Air valves on a manipulator sit in a shallow sheet tray, which needs a lid that also carries a pressure gauge.

1. The tray is 210 mm long and 196 mm wide. Its two end walls rise 106 mm from the back face; the two long sides and the front are open and must be closed.
2. Four pillars with M6 threads end 108 mm above the back face, at ±80 mm along the length and ±70 mm across it.
3. The gauge has an M40 thread and sits at the centre of the front, held by a nut behind.
4. The tray is screwed to a flat plate that reaches past it, so the lid must end short of the back face.
5. It comes off for valve service with one hand tool. It only meets knocks and dust indoors.
6. Yearly need: 12.

The tray already has its end walls, so the lid needs only a front and two sides. That is a U with two bends, cut by laser from 2 mm DC01, with no corners to weld.

The U is 201 mm wide outside and 197 mm inside, so it slides over the 196 mm tray with 0.5 mm a side. It is 210 mm long, like the tray. Its legs are 109 mm deep. With the front resting on the pillars at 108 mm, they stop 1 mm short of the mounting plate and don't hold the lid off its pillars.

Four 6.6 mm holes take M6 screws into the pillars, and a 40.5 mm hole at the centre is for the gauge. At 40 mm it would be too tight: an M40 thread measures up to 39.97 mm, and laser tolerance and paint take more than the 0.03 mm left. The gauge's 46 mm rim still covers the wider hole. The bends have a 2 mm inside radius, equal to the sheet, which DC01 folds without cracking.

The part in build123d (millimetres):

```python
"""Head box cover. z = 0 is the outside of its front, and z runs toward the tray's back face, at z = 110; the tray's length lies along y."""

from build123d import *

CLEAR = {3: 3.4, 4: 4.5, 5: 5.5, 6: 6.6, 8: 9, 10: 11, 12: 13.5, 16: 17.5, 20: 22}
BOX, BOX_T = (210, 196, 110), 2
PILLARS = [(x, y) for x in (-80, 80) for y in (-70, 70)]


def both_ends(points):
    """Points of the right half, then their mirror images in reverse."""
    return [*points, *[(-x, *rest) for x, *rest in reversed(points)]]


def outline(*corners):
    """A sketch through corners (x, y) or (x, y, radius)."""
    with BuildSketch(mode=Mode.PRIVATE) as sketch:
        Polygon(*[corner[:2] for corner in corners], align=None)
        for x, y, *radius in corners:
            if radius:
                fillet(sketch.vertices().sort_by_distance((x, y, 0))[0], *radius)
    return sketch.sketch


def holes(d, points=((0, 0),)):
    """Through holes along z in the piece being built."""
    with Locations(*points):
        Cylinder(d / 2, 4000, mode=Mode.SUBTRACT)


def channel(width, depth, t):
    """The section of a sheet folded to a U, in x and z."""
    return Plane.XZ * outline(*both_ends([(width / 2, 0, 2 * t), (width / 2, depth), (width / 2 - t, depth), (width / 2 - t, t, t)]))


length, width, depth = BOX
with BuildPart() as cover:
    extrude(channel(width + 2 * BOX_T + 1, depth - 1, BOX_T), length / 2, both=True)
    holes(CLEAR[6], [(y, x) for x, y in PILLARS])
    holes(40.5)  # the gauge's M40 thread, with room for laser tolerance and paint

result = cover.part
```
